The lower half of a see-through controller case, on the deck of a teaching robot, has to carry a circuit board and keep fingers and metal scraps off its solder side.

The board is 70 mm wide, 89 mm long and 1.6 mm thick. From the middle of its front edge, its screw holes lie at (±12, 7) and (±31, 73) mm. M4 x 12 screws come down through an upper shell, which puts 2 mm under their heads, and through the board. They must still grip 4 mm in hexagon standoffs, 6 mm across flats, that stand under the tray. Solder legs reach 2 mm below the board. The upper shell meets the tray level with the board's top. At the rear edge, 11 mm left of centre, a USB plug with a grip of 10.6 × 8.5 mm enters, centred 1.35 mm above the board's top. Make 20,000 a year.

Children should see the board, and the case gets knocked, so the tray is clear PC, moulded with 1.6 mm walls and 1.5° of draft.

The screw length sets the height. Of 12 mm, the upper shell takes 2 and the board 1.6. If 4 mm are to stay in the standoff, the tray may use 4.4. I use 4.0: a 1.6 mm floor and bosses 2.4 mm high, which leaves 4.4 mm of thread. The same 2.4 mm clears the 2 mm solder legs by 0.4 mm, so the floor has no stiffening ribs: one only 0.8 mm high would leave 1.6 mm, and a leg above it would strike 0.4 mm before the board is down on its bosses. The bosses are 8.5 mm across, wider than the standoffs below them, so the screws clamp a straight column and do not bend the floor.

The rim rises to the board's top, 5.6 mm above the underside, and surrounds the board in a waisted outline. The USB grip reaches 2.9 mm below the rim, so the rear wall has a notch 3.25 mm deep there. The floor's outer edge is rounded by 1.6 mm.

To keep scraps off the solder side, the floor has no holes but those for the four screws. With no plug in, the USB notch alone would open a slot 1.65 mm high under the board. A rib 14 mm long, 1 mm thick and 2.2 mm high therefore stands just under the board's rear edge and leaves 0.2 mm. Its ends turn back to the wall, and from 0.4 mm behind the board they rise to the rim. If they stayed 2.2 mm high, a scrap could pass through the 1.8 mm above them and still get under the board. The tray cannot stop a scrap that comes in above the rim: it can still fall past the board's rear edge, which is 1.5 mm from the wall. The upper shell has to wall off its half of the USB opening, round the socket. The USB grip has 0.7 mm to spare between the ends on each side.

A 2 mm solder leg above this rib would strike it by 1.8 mm. I ask the board's designer to keep legs out of the last 1.5 mm before the rear edge, from 3.5 to 18.5 mm left of centre, which is the rib and 0.5 mm around it. A USB socket that is soldered flat to the board's top has no legs there. If a leg has to stay, interrupt the rib 0.5 mm clear of it before the mould is cut.

The part in CadQuery (millimetres):

```python
"""Case tray. x runs to the robot's left and y to its rear; z = 0 is the rim, level with the board's top.
The middle of the board's front edge lies at x = 0, y = 7.5."""

import math
import cadquery as cq

CASE_HOLES = [(s * x, y) for x, y in ((12, 14.5), (31, 80.5)) for s in (1, -1)]
DRAFT = 1
BOARD_T = 1.6
BOARD_HOLE = 4.3
USB_SOCKET, USB_ROOM = (5.4, 7.5, 2.7), (11.5, 9.2)  # micro USB, and the room for its largest grip, 10.6 x 8.5
USB_X = 11
CASE_WALL = 1.6
TRAY_H = 5.6
CASE_DRAFT = 1.5
CASE_PLAN = [(0, 2.3), (18, 3), (31, 6.4), (38.3, 14.5), (41.3, 25), (39.6, 38), (38, 50), (39.4, 64), (41.8, 80), (40.6, 91), (37.6, 99.6)]
TRAY_BOSS_D = 8.5
TRAY_RIB = (76, 1.4, 0.6)
BOARD_REAR, BOARD_GAP = 96.5, 0.4  # the board's rear edge, and the room behind it
USB_RIB = (14, 1, 2.2)  # length, thickness, height; it keeps scraps from the notch off the solder side
SIDES = (1, -1)


def case_plan(inset, z):
    """The waisted plan of the case at height z, drawn in by inset."""
    _, rear = CASE_PLAN[-1]
    edge = cq.Edge.makeSpline([cq.Vector(x, y, z) for x, y in [*((-x, y) for x, y in CASE_PLAN[:0:-1]), *CASE_PLAN]])
    steps = 2 * len(CASE_PLAN) + 8
    points = []
    for k in range(steps + 1):
        point, along = edge.positionAt(k / steps), edge.tangentAt(k / steps)
        y = rear - inset if k in (0, steps) else point.y + along.x * inset
        points.append(cq.Vector(point.x - along.y * inset, y, z))
    side = cq.Edge.makeSpline(points, parameters=list(range(steps + 1)))
    return cq.Wire.assembleEdges([side, cq.Edge.makeLine(points[-1], points[0])])


def case_prism(inset, z0, z1):
    lean = math.tan(math.radians(CASE_DRAFT))
    prism = cq.Solid.makeLoft([case_plan(inset + abs(z) * lean, z) for z in (z0, z1)], True)
    return cq.Workplane(obj=prism)


def tray_notch():
    """An opening that starts at the parting and goes down."""
    wide, high = USB_ROOM[0], (USB_SOCKET[2] - USB_ROOM[1]) / 2
    top = wide / 2 + abs(high) * math.tan(math.radians(DRAFT))
    return (
        cq.Workplane("XZ", origin=(USB_X, CASE_PLAN[-1][1] + 3, 0))
        .polyline([(-top, 0), (-wide / 2, high), (wide / 2, high), (top, 0)])
        .close()
        .extrude(7)
        .faces("<Z")
        .edges("|Y")
        .fillet(1.5)
    )


rib_y, rib_w, rib_h = TRAY_RIB
floor = CASE_WALL - TRAY_H
room = case_prism(CASE_WALL, 0, floor).faces("<Z").edges().fillet(CASE_WALL / 2)

rib_l = 2 * (CASE_PLAN[8][0] + rib_h)
narrowing = 2 * abs(floor) * math.tan(math.radians(DRAFT))
rib = (
    cq.Workplane("XY", origin=(0, rib_y, 0))
    .rect(rib_l, rib_w)
    .workplane(offset=floor)
    .rect(rib_l - narrowing, rib_w - narrowing)
    .loft(ruled=True)
)

boss = cq.Solid.makeCone(TRAY_BOSS_D / 2, TRAY_BOSS_D / 2 - 0.2, -floor - BOARD_T)
bosses = (
    cq.Workplane("XY", origin=(0, 0, floor))
    .pushPoints(CASE_HOLES)
    .eachpoint(lambda loc: boss.moved(loc), useLocalCoordinates=True)
)
holes = (
    cq.Workplane("XY", origin=(0, 0, -TRAY_H - 1))
    .pushPoints(CASE_HOLES)
    .circle(BOARD_HOLE / 2)
    .extrude(TRAY_H + 2)
)

tray = (
    case_prism(0, 0, -TRAY_H)
    .faces("<Z")
    .edges()
    .fillet(CASE_WALL)
    .union(rib)
    .cut(room)
    .cut(tray_notch())
    .union(bosses)
    .cut(holes)
)

long, thick, high = USB_RIB
front, wall = BOARD_REAR - thick, CASE_PLAN[-1][1] - CASE_WALL / 2
ends = [USB_X + s * (long - thick) / 2 for s in SIDES]
for places, wide, start, end, rise in (([USB_X], long, front, BOARD_REAR, high), (ends, thick, front, wall, high),
                                       (ends, thick, BOARD_REAR + BOARD_GAP, wall, -floor)):  # behind the board the ends reach the rim
    tray = tray.union(
        cq.Workplane("XY", origin=(0, 0, floor))
        .pushPoints([(x, (start + end) / 2) for x in places])
        .rect(wide, end - start)
        .extrude(rise, taper=DRAFT)
    )

result = tray
```
